We need 2,400 tyres a year for the road wheels that run on the inside of a rubber track.

The wheel's aluminium rim is a plain cylinder, 105 mm across and 30 mm wide. Its axle lies 62.5 mm above the track's running surface.

Wheels run in pairs with the track's guide horns between them. The horns are 16 mm high and pass 2 mm from the tyre's inner side. When the robot turns, they rub along it.

Most wheels normally carry about 240 N, but any one may carry up to 4 kN for a moment on a stone. Speed is 1.6 m/s. Grit and water are always present, and the tyre must not creep or come off sideways.

Axle height and rim leave room for a ring 10 mm thick, 125 mm outside and 105 mm inside. I use the rim's full 30 mm width. Between the edge bevels 25 mm bear on the track, so the 4 kN peak spreads to 160 N per millimetre.

Natural rubber suits this: it resists tearing by grit, and at 1.6 m/s it stays cool. The ring is compression moulded, whose simple tools fit a few thousand pieces a year.

The rim has no flanges, so a loose ring could walk off when a horn pushes it. The tyre is therefore bonded to the rim over its whole bore. Small chamfers at the bore's ends help it over the rim's edge. The ring is moulded 2 mm smaller than its room, 103 mm inside and 123 mm outside: stretched by 2% onto the rim, it grows to about 125 mm and presses itself into the glue. A bore equal to the rim's 105 mm wouldn't do that. A moulded bore of this size strays by 0.5 mm or more, and a large one would bond only in patches and could still walk off. From 103 mm, even a bore that is 1 mm too large still grips the rim.

Both outer edges are bevelled by 2.5 mm. On the inner side the bevel leads the guide horns past without catching a sharp lip. As both sides are alike, the ring can go on either way round.

CAD program (CadQuery, mm):

```python
"""Road tyre: z runs outward along the axle from the middle of the wheel pair."""

import cadquery as cq

WHEEL_D = 125
TYRE_T = 10
STRETCH = 2  # the ring is moulded this much smaller across, and grows to about WHEEL_D on the rim
WHEEL_IN = 40
WHEEL_OUT = 70

d = WHEEL_D - STRETCH

ring = (
    cq.Workplane("XY", origin=(0, 0, WHEEL_IN))
    .circle(d / 2)
    .circle(d / 2 - TYRE_T)
    .extrude(WHEEL_OUT - WHEEL_IN)
)
ring = ring.edges("%CIRCLE").edges(cq.selectors.RadiusNthSelector(-1)).chamfer(2.5)
# Every corner that leads into a fit is chamfered
ring = ring.edges("%CIRCLE").edges(cq.selectors.RadiusNthSelector(0)).chamfer(0.5)

result = ring
```
